- Joins the left and right arms at one end of a cargo drone, and houses the power terminals.
- Datum: centre; x across, y away from the batteries, z up.
- At x ±116.25 mm: side plates, each with four M6 bolts at y ±12, z ±22, put in from inside. A 25 mm wire passage runs through the centre, with a 29 mm liner flange inside.
- Lid on top and deck below at z ±32 mm, each on M4 at x ±110.75, y ±23.
- A terminal block, 122 × 50 mm, is fitted inside from above.
- Power cables leave toward the batteries within x ±85, z −13 to 12. Signal cables leave the other way within x ±45, z 5 to 13.
- Load: each arm lifts with 433 N, acting 640 mm outside the end face.
- Spray; 200 a year.

Both arms bend the frame the same way, with 433 N × 0.64 m = 277 N m. It needs thick ends for bolts and thin sides for weight. Milling from 6061 gives both in one piece without welds; it is anodised against spray.

The outside is 232.5 × 62 × 64 mm. The end walls are 10 mm thick, to spread the M6 heads and hold the M4 threads on their edges. The long walls are 4 mm, which leaves 54 mm inside for the 50 mm terminal block. Top and bottom are open, so one pocket with 8 mm corners goes right through.

The cable windows weaken the long walls: 172 × 28 mm toward the batteries, 100 × 16 mm on the far side. The strips above and below them still give about 4,900 mm³, so the stress is 277 N m / 4,900 mm³ = 56 MPa, even without help from lid and deck.

The end walls are stressed most. Their bolt rows are 44 mm apart, so each of the two bolts in tension pulls with 277 N m / 44 mm / 2 = 3,150 N, 17 mm from the middle of the nearest long wall. This bends the end wall with 3,150 N × 17 mm = 53,600 N mm. Above and below the wire passage 19.5 × 10 mm is left, which gives 325 mm³ and 165 MPa. 6061-T6 yields at 240 MPa, so the end walls hold.

CAD program (CadQuery, mm):

```python
"""End frame."""

import cadquery as cq

PITCH = {3: 0.5, 4: 0.7, 5: 0.8, 6: 1, 8: 1.25}
CORE = {3: 2.5, 4: 3.3, 5: 4.2, 6: 5, 8: 6.8}
CLEAR = {3: 3.4, 4: 4.5, 5: 5.5, 6: 6.6}
RAIL_W = 25.4
RAIL_OUT = 148
RAIL_IN = RAIL_OUT - RAIL_W
LEG_PLATE = 6.35
FRAME_X, FRAME_Y, FRAME_Z, FRAME_WALL, FRAME_END = RAIL_IN - LEG_PLATE, 31, 32, 4, 10
FORK_BOLT, WIRE_HOLE = (12, 22), 25
FRAME_SCREW = (FRAME_X - FRAME_END / 2 - 0.5, 23)


def block(x, y, z, r):
    return cq.Workplane("XY").box(x, y, z).edges("|Z").fillet(r)


def window(x0, x1, z0, z1, r, depth):
    """A rounded window drawn in x, z, cut from the middle towards -y (or +y if depth < 0)."""
    return (
        cq.Workplane("XZ")
        .center((x0 + x1) / 2, (z0 + z1) / 2)
        .rect(x1 - x0, z1 - z0)
        .extrude(depth)
        .edges("|Y")
        .fillet(r)
    )


def tapped(body, face, d, depth):
    """Blind threads with their core holes, at the frame screws."""
    for size, deep in ((d, depth), (CORE[d], depth + 3 * PITCH[d])):
        body = (
            body.faces(face)
            .workplane(origin=(0, 0, 0))
            .rarray(2 * FRAME_SCREW[0], 2 * FRAME_SCREW[1], 2, 2)
            .hole(size, deep)
        )
    return body


frame = block(2 * FRAME_X, 2 * FRAME_Y, 2 * FRAME_Z, 2).cut(
    block(2 * (FRAME_X - FRAME_END), 2 * (FRAME_Y - FRAME_WALL), 2 * FRAME_Z, 8)
)
frame = (
    frame.faces(">X")
    .workplane(origin=(0, 0, 0))
    .rarray(2 * FORK_BOLT[0], 2 * FORK_BOLT[1], 2, 2)
    .hole(CLEAR[6])
)
frame = frame.faces(">X").workplane(origin=(0, 0, 0)).hole(WIRE_HOLE)
for face in ("<Z", ">Z"):
    frame = tapped(frame, face, 4, 10)
frame = frame.cut(window(-86, 86, -15, 13, 7, FRAME_Y))
frame = frame.cut(window(-50, 50, -1, 15, 7, -FRAME_Y))

result = frame
```
